- Upper shell of a plug-in battery for a small quadcopter, handled by the user at every change.
- Datum: middle plane x = 0, y toward the tail, z up from the ground.
- Lid: closes the case from below at z = 9.3; same plan, 22.6 wide, from y = −6.4 to 37.5, corners 1.5. Inside, the root of its latch rises to z = 10.0 under the cell, from y = 13 to 19.
- Bay: 22.7 mm wide at its roof, which lies at z = 18.85.
- Cell: soft pouch 20 x 35 x 7.5 mm, centred at y = 18.4 and glued under the case's roof. Nothing may press into it.
- Socket: 6.0 wide, 3.4 high, centred at z = 14.0, one upper corner cut by 0.9; mating face flush at y = −6.4. Its flange, 8.4 wide, spans y = −5.2 to −4.2 and must take plugging forces both ways.
- Latch: a tongue of the lid, 11 wide, leaves at the tail and is lifted with about 4 N. It must stop before it reaches the cell.
- 100,000 a year.

The pouch needs a stiff box, but the bay leaves little room round it. ABS, injection moulded with a 1.1 mm side wall and a 1.0 mm roof, fits both, and its open rim lets cell and socket drop in before the lid is glued on.

The roof's outside is at z = 18.65, 0.2 mm under the bay. Inside corners are rounded, by 0.5 mm round the roof.

The socket enters through a notch that is open to the rim and repeats its cut corner, so it goes in one way round only. Its 1.0 mm flange stands in a 1.1 mm gap between the front wall and two ribs, which take the push and the pull. A cross rib keeps the cell from sliding on to the socket.

At the tail a notch 12 mm wide and 0.6 mm high gives the tongue its travel. Its upper edge is the stop, 1.05 mm below the underside of a new cell and 0.35 mm below that of a swollen one.

The brief's 7.5 mm cell would not fit once aged. A pouch can swell by about a tenth of its thickness, here 0.75 mm, and between the roof and the lid's latch root only 0.15 mm would be free: the lid, and the tongue when lifted, would press into it. Taking the room from the roof would leave it 0.4 mm thick, too thin for a stiff box. The battery's designer is therefore asked for a cell at most 6.7 mm thick, with about 11% less charge and so a shorter flight; swollen to 7.4 mm, it leaves 0.25 mm of the 7.65 mm there for the glue and the moulding tolerance. The case is drawn for that cell, and a 7.5 mm one must not be fitted.

CAD program (CadQuery, mm):

```python
"""Battery case."""

import math
import cadquery as cq

WALL, RIB, DRAFT, LEAST_DRAFT, SHUT_OFF = 1.0, 1.2, 1.0, 0.6, 3.0
COVE = 0.6
RIB_COVE = 0.4
CELL, CELL_Y = (20.0, 35.0, 6.7), 18.4  # pouch cell, at its thickest when new; it may swell to 7.4
PACK_HALF, PACK_FRONT, PACK_BACK, PACK_BOTTOM, PACK_TOP, PACK_WALL = 11.3, -6.4, 37.5, 8.3, 18.65, 1.1
LATCH_HALF = 5.5
LATCH_ROOT = 19.0
LATCH_END = 39.5
LATCH_DROP = 1.2
LATCH_THICK = 1.7
LATCH_LIFT = 5.0
CONNECTOR = (6.0, 3.2, 3.4)
CONNECTOR_Z = 14.0
FLANGE_HALF, FLANGE, CONNECTOR_KEY = 4.2, (1.2, 2.2), 0.9  # each half's flange, measured from its mating face; its cut corner
SIDES = (1, -1)

LID_TOP = PACK_BOTTOM + WALL


def connector_section(play=0.0, bottom=-CONNECTOR[2] / 2, lean=0):
    """Across either half of the battery connector, about its axis; or the notch by which it goes in from below."""
    half, top = CONNECTOR[0] / 2 + play, CONNECTOR[2] / 2
    foot = half + (top - bottom) * math.tan(math.radians(lean))
    return [(-foot, bottom), (foot, bottom), (half, top - CONNECTOR_KEY), (half - CONNECTOR_KEY, top), (-half, top)]


def tongue(y, lift=0):
    """A point on the underside of the latch's sloping tongue, or lift above it."""
    return y, PACK_BOTTOM + lift - LATCH_DROP * (y - LATCH_ROOT) / (LATCH_END - LATCH_ROOT)


def pack_prism(inset, radius, top):
    """The pack's outline, drawn in by inset, raised from the lid and narrowing by its draft."""
    outline = (
        cq.Sketch()
        .rect(2 * (PACK_HALF - inset), PACK_BACK - PACK_FRONT - 2 * inset)
        .vertices()
        .fillet(radius)
    )
    return (
        cq.Workplane("XY", origin=(0, (PACK_FRONT + PACK_BACK) / 2, LID_TOP))
        .placeSketch(outline)
        .extrude(top - LID_TOP, taper=LEAST_DRAFT)
    )


rib, roof = CELL_Y - CELL[1] / 2 - 0.9, PACK_TOP - WALL

case = pack_prism(0, 1.5, PACK_TOP).faces(">Z").edges().chamfer(0.5)
room = pack_prism(PACK_WALL, COVE + 0.1, roof).faces(">Z").edges().fillet(WALL / 2)

# For the socket, and for the latch's tongue, which stops in it short of the cell
socket_notch = (
    cq.Workplane("XZ", origin=(0, PACK_FRONT + 2, CONNECTOR_Z))
    .polyline(connector_section(0.04, LID_TOP - CONNECTOR_Z, SHUT_OFF + 0.3))
    .close()
    .extrude(4)
)
reach = PACK_BACK - LATCH_ROOT
stop = tongue(PACK_BACK, LATCH_THICK + (WALL - LATCH_THICK) * reach / (LATCH_END - LATCH_ROOT))[1] + reach * math.tan(math.radians(LATCH_LIFT))
latch_notch = (
    cq.Workplane("XY", origin=(0, PACK_BACK, LID_TOP))
    .rect(2 * LATCH_HALF + 1, 3)
    .extrude(stop - LID_TOP, taper=3)
)
case = case.cut(room).cut(socket_notch).cut(latch_notch)

# keeps the cell off the socket
ribs = (
    cq.Workplane("XY", origin=(0, rib, roof))
    .rect(14, RIB)
    .extrude(CONNECTOR_Z + 0.8 - roof, taper=DRAFT)
)
x0, x1, y0 = CONNECTOR[0] / 2 + 0.1, FLANGE_HALF + 0.2, PACK_FRONT + FLANGE[1]
for s in SIDES:  # the socket's flange lies between these ribs and the wall
    ribs = ribs.union(
        cq.Workplane("XY", origin=(s * (x0 + x1) / 2, (y0 + rib) / 2, roof))
        .rect(x1 - x0, rib - y0)
        .extrude(CONNECTOR_Z - CONNECTOR[2] / 2 - roof, taper=LEAST_DRAFT)
    )

# a fillet round the ribs' root
result = (
    case.union(ribs)
    .edges(
        cq.selectors.BoxSelector(
            (-7.1, y0 - 0.1, roof - 0.05),
            (7.1, rib + RIB / 2 + 0.1, roof + 0.05),
            boundingbox=True,
        )
    )
    .fillet(RIB_COVE)
)
```
